- Needed: 8,000 a year, one for each pair of locking pliers. It catches under a sliding plate and keeps the squeezed handles together.
- Datum: front end of the slot, on the outer face of the latch box; measure rearward and outward.
- Slot: 12.1 mm long, 3.3 mm wide, through a 1.2 mm wall. The handles can wander 0.55 mm sideways.
- Handle: alloy steel. Its flat inner face stands 6.1 mm outside the datum with the jaws shut, rising 3.2° rearward. A full squeeze brings it about 4 mm inward.
- Plate: 1 mm thick, 0.3 mm under the wall. Its end moves from 0 to 4 mm rearward; the last 2.7 mm is bent 8° inward.
- A tube lies 8.4 mm inside the datum.
- Load: about 120 N, pulling the hook outward against the plate.
- If the plate is drawn too soon, the hook must push it back unharmed.

A flat hook can be blanked whole from 1.5 mm strip. S355 is strong enough and welds readily, though the alloy handle must be preheated, and tempered afterwards, to avoid a brittle seam; a 12.5 mm foot gives the weld its length.

The lip points forward, 1.3 mm behind the slot's front end, so the drawn plate covers 2.7 mm of it. Its catching face is raked 12°, steeper than the plate's 8°. The lip's tip therefore bears on the plate's slope, the plate's end dips behind it, and the load holds the plate in.

The lip's root sets the strength: 120 N × 3.1 mm on the bevelled section gives about 210 MPa in tension. The 0.75 mm corner raises that locally, close to the 355 MPa yield, so the lip should not be made slimmer.

Below the lip, a 40° ramp turns back a plate that was drawn early. Both sides of the nose are ground at 20° to a 0.4 mm land. It finds the slot from 1.45 mm to either side, well beyond the 0.55 mm of wander.

CAD program (CadQuery, mm):

```python
"""Hook. The origin is the lip's tip: with the jaws shut, 1.3 mm behind the brief's datum and 0.4 mm inside it.
X runs rearward, Y outward; HOOK_X and LIP_Y are the tip's place from the pliers' pivot."""

from math import cos, radians, sin, tan
import cadquery as cq

SKEW = 1  # the arms' middle line leans away from the tube, to make room for the latch box
HANDLE_W = 5.9
KNEE = (48, 14.2)
HANDLE_ANGLE = 2.2
FLAT_T = 3.7
LIP_RAKE = 12
HOOK_X, HOOK_T, HOOK_R, LIP_L, NECK_L, PAD_L = 159.5, 1.5, 0.75, 3, 6, 12.5
LIP_Y, THROAT, LIP_H, RAMP = 14, 4.5, 3.6, 40  # the lip lies in the box; its ramp turns back a slide that is drawn too soon
BEVEL, BEVEL_LAND = 20, 0.4  # both sides of the hook's nose lead it into the slot


def handle_y(x, off=0):
    """Distance of the straight part of a handle from the middle line; off is measured outward."""
    return KNEE[1] + (x - KNEE[0]) * tan(radians(HANDLE_ANGLE)) + off


def hook_corners():
    """Corners about the lip's tip, which catches; the foot lies on the handle's flat."""
    skew, flat_y = radians(SKEW), handle_y(HOOK_X, HANDLE_W / 2 - FLAT_T)
    on_flat_x = HOOK_X * cos(skew) - flat_y * sin(skew) - HOOK_X
    on_flat_y = HOOK_X * sin(skew) + flat_y * cos(skew) - LIP_Y
    throat, back = LIP_L + HOOK_R, LIP_L + NECK_L
    foot = [(x, on_flat_y + (x - on_flat_x) * tan(radians(HANDLE_ANGLE + SKEW))) for x in (back, back - PAD_L)]
    reach, lean = HOOK_R / sin(radians(RAMP - LIP_RAKE) / 2), radians(RAMP + LIP_RAKE) / 2
    x, y = HOOK_R - reach * cos(lean), -HOOK_R + reach * sin(lean)
    return [(x, y), (x + (y + LIP_H) / tan(radians(RAMP)), -LIP_H), (back, -LIP_H), *foot, (back - PAD_L, THROAT), (throat, THROAT),
            (throat, y - (throat - x) * tan(radians(LIP_RAKE)))]


hook = (
    cq.Workplane("XY")
    .polyline(hook_corners()).close()
    .extrude(HOOK_T / 2, both=True)
    .edges("|Z").fillet(HOOK_R)
)

run = (HOOK_T - BEVEL_LAND) / 2 / tan(radians(BEVEL))
bevel = (
    cq.Workplane("YZ")
    .polyline([(-LIP_H, BEVEL_LAND / 2), (run - LIP_H, HOOK_T / 2), (-LIP_H, HOOK_T / 2)]).close()
    .extrude(PAD_L)
)

result = hook.cut(bevel).cut(bevel.mirror("XY"))
```
